Design the toothed guide shaft that links one gripper jaw to the centring pinion. Distances run inboard from the jaw's inner face, jaws closed; the shaft then slides 20 mm outward.

- Jaw: a seat 3 mm deep outboard, 12 mm between flats that lie square to the pinion's axis; a 6.2 hole; an M6 nut and spring washer that end 12.2 mm outboard.
- Head bush: bore 13.00, bears from 7 to 17.
- Tail bush: bore 10.00, bears from 37.7 to 54; its outer end is at 60.5.
- The tail runs through the other jaw, whose outer face is at 74.5.
- Pinion: axis at 30.5, 10 mm to one side; module 0.8, 18 teeth, 20°.
- A fixed wiper at the head, from 1 to 3.5, lip 11.6 free. A 10 × 7 × 1.5 wiper cup must ride on the tail and stay in its bush.
- A 4 × 3 × 1.5 magnet, sensed from the side away from the pinion.
- Loads: 3.75 N·m bending toward the flats, 89 N on the teeth.
- Dusty air, 4,000 a year.

The bushes set two diameters, 12.97 and 9.97 mm, with the step 36 mm inboard. Stainless 303 turns well, resists rust and lets the magnet's field out. The bar is turned from both ends, milled, toothed, ground and then deburred, because the teeth slide through the bushes.

A flat 3.6 mm from the axis carries the teeth. Twelve gaps span 27.6 mm, which covers the 20 mm travel and the mesh at both ends. Opened fully, the toothed 10 mm part sees 3.0 N·m on about 76 mm³: 40 MPa.

Flats 11.94 mm across key the head into the jaw. They run out at 45° by 7 mm, where the bush starts to bear, and the ramps lift the wiper's lip.

The tail wiper's groove starts 58 mm inboard. Open, it is at 38 mm, still inside the bush. The magnet's pocket is in the back, opposite the teeth. The tail ends at 74.5 mm, level with the other jaw.

The model, in FreeCAD:

```python
"""Rack. The jaw's inner face lies at z = 0, with the keyed end and the stud above it; the teeth point to +y."""

import math
import FreeCAD as App
import Part
from FreeCAD import Vector

M6 = 6
EDGE = 0.3  # broken edges
BODY_L = 60
END = BODY_L / 2
RACK_Y = -10
JAW_GAP = 0.5  # to the body, closed; a squashed damper and the tolerances take up to 0.4 of it
JAW_X = END + JAW_GAP
KEY_DEPTH = 3
KEY_PLAY = 0.06
STUD_L = 13.8
TAIL_X = -44  # the tail's free end, counted from the pinion's axis
RACK_D, RACK_TAIL_D, RACK_PLAY = 13, 10, 0.03
RACK_FLATS, RACK_FLAT_L = 12, 6.5  # they run out at 45 degrees, to lift the wiper's lip
RACK_L = JAW_X - TAIL_X
RACK_STEP_X = -5.5  # from the thick part to the tail
RACK_LAND = (-26.7, 8)  # the flat that carries the teeth always lies between the two wipers, and its end clears the pinion even with the jaw on the body
RACK_GAPS = range(-10, 2)  # tooth gaps, counted from the pinion's axis
CENTRE_D = 2.5  # 60 degree centre hole in the tail
MAGNET_L = 4
MAGNET_W = 3
MAGNET_X, MAGNET_FLOOR, MAGNET_PLAY = 1, 4.5, 0.2  # the floor counts from the rack's axis
TAIL_WIPER_X, TAIL_WIPER_SLOT = -27.5, 1.6
TAIL_WIPER_ID = 7
MODULE, TEETH, PRESSURE_ANGLE, BACKLASH = 0.8, 18, 20, 0.03
PITCH, PITCH_R = math.pi * MODULE, MODULE * TEETH / 2
RACK_PITCH_LINE = -RACK_Y - PITCH_R  # from the rack's axis


def tan(degrees):
    return math.tan(math.radians(degrees))


def polygon(points):
    """The face inside a closed row of points."""
    return Part.Face(Part.makePolygon(points + points[:1]))


tip, root = RACK_PITCH_LINE + MODULE, RACK_PITCH_LINE - 1.25 * MODULE
wide, narrow = (PITCH / 4 + BACKLASH / 2 + (y - RACK_PITCH_LINE) * tan(PRESSURE_ANGLE) for y in (tip, root))
head_d, tail_d, flat = RACK_D - RACK_PLAY, RACK_TAIL_D - RACK_PLAY, (RACK_FLATS - KEY_PLAY) / 2

# turned body, as radius and height from the tail to the stud
step = RACK_STEP_X - JAW_X
groove = TAIL_WIPER_X - JAW_X
profile = [
    (0, -RACK_L + CENTRE_D / 2 / tan(30)),
    (CENTRE_D / 2, -RACK_L),
    (tail_d / 2 - EDGE, -RACK_L),
    (tail_d / 2, -RACK_L + EDGE),
    (tail_d / 2, groove - TAIL_WIPER_SLOT),  # groove for the tail wiper
    (TAIL_WIPER_ID / 2, groove - TAIL_WIPER_SLOT),
    (TAIL_WIPER_ID / 2, groove),
    (tail_d / 2, groove),
    (tail_d / 2, step),
    (head_d / 2 - 2 * EDGE, step),
    (head_d / 2, step + 2 * EDGE),
    (head_d / 2, KEY_DEPTH - EDGE),
    (head_d / 2 - EDGE, KEY_DEPTH),
    (M6 / 2, KEY_DEPTH),
    (M6 / 2, STUD_L - 2 * EDGE),
    (M6 / 2 - 2 * EDGE, STUD_L),
    (0, STUD_L),
]
rack = polygon([Vector(r, 0, z) for r, z in profile]).revolve(Vector(0, 0, 0), Vector(0, 0, 1), 360)

# pocket for the magnet
r = (MAGNET_W + MAGNET_PLAY) / 2
low, high = MAGNET_X - JAW_X - MAGNET_L / 2, MAGNET_X - JAW_X + MAGNET_L / 2
y = -MAGNET_FLOOR
slot = Part.Wire([
    Part.LineSegment(Vector(r, y, low), Vector(r, y, high)).toShape(),
    Part.Arc(Vector(r, y, high), Vector(0, y, high + r), Vector(-r, y, high)).toShape(),
    Part.LineSegment(Vector(-r, y, high), Vector(-r, y, low)).toShape(),
    Part.Arc(Vector(-r, y, low), Vector(0, y, low - r), Vector(r, y, low)).toShape(),
])
rack = rack.cut(Part.Face(slot).extrude(Vector(0, -RACK_D, 0)))

# flats
side = polygon([
    Vector(flat, -RACK_D, KEY_DEPTH),
    Vector(flat, -RACK_D, -RACK_FLAT_L),
    Vector(RACK_D, -RACK_D, flat - RACK_D - RACK_FLAT_L),
    Vector(RACK_D, -RACK_D, KEY_DEPTH),
]).extrude(Vector(0, 2 * RACK_D, 0))
rack = rack.cut(side).cut(side.mirror(Vector(0, 0, 0), Vector(1, 0, 0)))

# land and tooth gaps, as y and z
start, end = RACK_LAND[0] - JAW_X, RACK_LAND[1] - JAW_X
teeth = [(tip, start)]
for k in RACK_GAPS:
    z = (k + 0.5) * PITCH - JAW_X
    teeth += [(tip, z - wide), (root, z - narrow), (root, z + narrow), (tip, z + wide)]
teeth += [(tip, end), (tip + RACK_D, end), (tip + RACK_D, start)]
rack = rack.cut(polygon([Vector(-RACK_D, y, z) for y, z in teeth]).extrude(Vector(2 * RACK_D, 0, 0)))

result = rack
Part.show(result)
```
